Between the upper bearing and the propeller of a toy quadcopter's rotor there is a gap on the shaft. Something must fill it, so that the rotor cannot drop far when the craft lands or a child presses on the propeller.

Heights are from the bearing's upper face:

- Shaft: 2.0 mm, turning at up to 6,100 rpm.
- Bearing: the inner ring, 3.1 mm across, turns with the shaft. The outer ring, from 3.2 mm, and its housing stand still at the same height.
- Propeller: its underside is a ring 2.8 to 4.8 mm across, 3.3 mm up.
- The rotor needs 0.3 mm of free movement along the shaft.
- The part is slipped on loose, before the propeller.
- 400,000 a year.

A plain sleeve 3.0 mm tall leaves the 0.3 mm of float under the propeller. The choice lies in its foot. It must press on the 3.1 mm inner ring only, so the foot is 3.0 mm across and the sleeve widens to 4.2 mm only 0.4 mm higher, clear of the standing outer ring and housing.

The top is 4.3 mm across, which gives the propeller's underside a ring of about 0.7 mm width to land on. The bore is 2.16 mm, loose enough to drop over the shaft, with a small bevel at the foot.

Acetal slides well if the sleeve and the propeller turn slightly against each other. It is moulded, with a wall of about 1.1 mm; the wider top face is the parting, so the shape leaves the cavity without undercuts.

The model, in build123d:

```python
"""Spacer. Stands on the upper bearing's inner ring, under the propeller. The bearing's upper face lies at z = 46."""

from build123d import *

HOUSING_Z = 46
END_FLOAT = 0.3
SHAFT_D = 2
SPACER_D = 4.3
STEM_Z = 49.3


def revolved(profile):
    """A turned shape from its points radius, z."""
    with BuildPart() as shape:
        with BuildSketch(Plane.XZ):
            Polygon(*profile, align=None)
        revolve(axis=Axis.Z)
    return shape.part


bore, r, top = SHAFT_D / 2 + 0.08, SPACER_D / 2, STEM_Z - END_FLOAT

result = revolved([(bore + 0.1, HOUSING_Z), (1.5, HOUSING_Z), (r - 0.05, HOUSING_Z + 0.4), (r, top), (bore, top), (bore, HOUSING_Z + 0.3)])
```
